- Seals the leads where they enter a boat's motor controller, and dams the liquid resin that is later poured into the case.
- Datum: centre line of the end wall's inner face, at the height of the case's underside; z runs from there to the lid, in mm.
- Notch in the 1.6 mm wall: 25.6 wide at z 7.7, with 2 mm corner radii, widening to 26.4 at the rim, z 18.1. A flat metal lid closes it there.
- Leads: two of 5.5 mm at x ±8.5, z 12.15; one flat, of three round 1.1 mm cores side by side, 3.3 x 1.1 mm overall, at x 0, z 14.35. They are threaded through before soldering.
- Inside, the circuit board's edge is 3.4 mm from the wall.
- The leads get tugged outward when packs are changed.
- 1,500 a year.

Three leads and an open-topped notch need a stopper that presses on everything at once, so this is a block of EPDM, moulded to the notch.

- The part in the wall is 0.15 mm oversize at the sides and foot, and stands 0.6 mm above the rim. Screwing down the lid squeezes it tight all round.
- The lead holes are 5.35 mm for the 5.5 mm leads, and 3.15 mm wide for the flat one. They grip without slits, which the threading order allows and which would leak resin. But the flat lead is gripped only at its edges: its hole is 1.1 mm high, size for size, and resin would seep out by the grooves between its cores, up to 0.55 mm deep. So soft, neutral-cure silicone sealant fills them. After soldering, and before board and seal go into the case, the seal is drawn 5 mm back along the leads, the bared flat lead is smeared all round with its grooves full, and the seal is slid home over it. That fills the grooves through the whole hole, 1.6 + 1.5 = 3.1 mm long. The sealant cures before the resin is poured.
- A flange inside the wall, 1.5 mm thick, laps the notch by 1.2 mm at the sides and foot. A tug on the leads pulls it against the wall instead of out through the notch. It leaves 1.9 mm to the board.

All holes run straight through, so it is pressed in a simple mould that parts at the flange's face.

The part in FreeCAD (millimetres):

```python
"""Supply seal.

The origin is the brief's datum, but y here is the brief's z, towards the lid; z here points out through the wall.
"""

import FreeCAD as App
import Part
from FreeCAD import Vector

ESC_WALL = 1.6
NOTCH_X, NOTCH_Z, NOTCH_R = (12.8, 13.2), 7.7, 2  # in each end of the case: half width at foot and rim, and its foot
SEAL_SQUEEZE, SEAL_GRIP, SEAL_LAP, SEAL_FLANGE = 0.6, 0.15, 1.2, 1.5  # the lead seal that shuts it
BOARD_T = 1.6
BOARD_Z = 15
THERMAL_T = 2
THERMAL_SQUEEZE = 0.5
ESC_H = BOARD_Z + BOARD_T + THERMAL_T - THERMAL_SQUEEZE
SUPPLY_X = (-8.5, 8.5)
SIGNAL_X = 0
SUPPLY_D, LEAD_D = 5.5, 1.1  # 10 AWG in silicone, and the radio's leads

ESC_LEADS = [*((x, SUPPLY_D, SUPPLY_D) for x in SUPPLY_X), (SIGNAL_X, 3 * LEAD_D, LEAD_D)]


def wire_z(d):
    """A lead lies against the board."""
    return BOARD_Z - d / 2 - 0.1


def notch_solid(depth, grow=0, over=0):
    """The notch's section, extruded along z by depth, with its foot corners rounded."""
    foot, rim = (x + grow for x in NOTCH_X)
    low, high = NOTCH_Z - grow, ESC_H + over
    corners = [Vector(foot, low, 0), Vector(rim, high, 0), Vector(-rim, high, 0), Vector(-foot, low, 0)]
    solid = Part.Face(Part.makePolygon(corners + corners[:1])).extrude(Vector(0, 0, depth))
    edges = [e for e in solid.Edges if e.BoundBox.ZLength > abs(depth) / 2 and abs(e.CenterOfMass.y - low) < 0.01]
    return solid.makeFillet(NOTCH_R + grow, edges)


def lead_solids(grip=0):
    """The leads at that end of the case, long enough to pass right through the seal."""
    bottom, length = -SEAL_FLANGE - 1, SEAL_FLANGE + ESC_WALL + 2
    leads = []
    for x, w, h in ESC_LEADS:
        y = wire_z(h)
        if w > h:
            # sealant fills the grooves between the flat lead's cores
            r = h / 2
            s = (w - grip) / 2 - r
            a, b = Vector(x - s, y - r, bottom), Vector(x + s, y - r, bottom)
            c, d = Vector(x + s, y + r, bottom), Vector(x - s, y + r, bottom)
            slot = Part.Wire([
                Part.LineSegment(a, b).toShape(),
                Part.Arc(b, Vector(x + s + r, y, bottom), c).toShape(),
                Part.LineSegment(c, d).toShape(),
                Part.Arc(d, Vector(x - s - r, y, bottom), a).toShape(),
            ])
            leads.append(Part.Face(slot).extrude(Vector(0, 0, length)))
        else:
            leads.append(Part.makeCylinder((w - grip) / 2, length, Vector(x, y, bottom)))
    return leads


seal = notch_solid(ESC_WALL, SEAL_GRIP, SEAL_SQUEEZE)
seal = seal.fuse(notch_solid(-SEAL_FLANGE, SEAL_LAP, SEAL_SQUEEZE)).removeSplitter()
seal = seal.cut(lead_solids(SEAL_GRIP))

result = seal
Part.show(result)
```
